- Keeps the soldered underside and the edges of a mains circuit board from an earthed steel case. Bare mains metal needs 2.5 mm of air to earth, or solid insulation between.
- Datum, mm: x back from the case's front, y from the centre line, z up from the case's underside.
- Case: floor top at z = 1, walls' inner faces at y = ±37.
- Board: 70 wide, x = 60–340, underside at z = 4. Solder tips hang down to z = 2.8. The last 80 mm are low-voltage.
- Standoffs of 4.2 diameter rise from the floor at x = 64.5, 200 and 335.5, y = ±30.5.
- Rivet heads reach in to y = 36.1 on the left wall.
- Lips along the top of both walls reach in to y = ±35.9, from z = 30 to 37.
- Cover hooks reach in to y = ±35.2, from z = 30.3 upward.
- V0 material; 100,000 a year; laid in by hand before the board.

The solder tips are 1.8 above the steel, short of the 2.5 asked, so solid insulation has to lie between. I use 0.4 polycarbonate film, V0, cut with a steel-rule die and creased into a channel. It is stiff enough to stand up by itself while the board goes in.

The channel is 71.6 wide outside. That leaves 0.4 beside each edge of the board and passes 0.3 inside the rivet heads. The walls' lips are the tightest place: the channel goes down between them with 0.1 a side, and its thin sides give if they rub. Its sides rise to z = 30 and stop just under the cover's hooks.

It runs from x = 59 to 331. The front end is 1 ahead of the board; the rear end stops 2.4 short of the last standoffs, where only low voltage remains, and so saves two holes. The other four standoffs pass through 5.0 holes, 0.4 clear all round, which also keep the liner in place. The front holes leave 3 of film to the edge, enough for the die.

The model, in CadQuery:

```python
"""Liner."""

import cadquery as cq

sheet = 1
board_screws = [(x, y) for x in (64.5, 200, 335.5) for y in (-30.5, 30.5)]
standoff_d = 4.2
liner = 0.4
liner_x = (59, 331)
liner_side = 35.8
liner_top = 30


def trough(side, bottom, r):
    """A block along the liner, its two lower edges rounded."""
    return (
        cq.Workplane("XY", origin=((liner_x[0] + liner_x[1]) / 2, 0, bottom))
        .box(liner_x[1] - liner_x[0], 2 * side, liner_top - bottom, centered=(True, True, False))
        .edges("|X and <Z")
        .fillet(r)
    )


holes = (
    cq.Workplane("XY", origin=(0, 0, sheet))
    .pushPoints([(x, y) for x, y in board_screws if x < liner_x[1]])
    .circle(standoff_d / 2 + 0.4)
    .extrude(liner)
)

wrap = (
    trough(liner_side, sheet, 2 * liner)
    .cut(trough(liner_side - liner, sheet + liner, liner))
    .cut(holes)
)

result = wrap
```
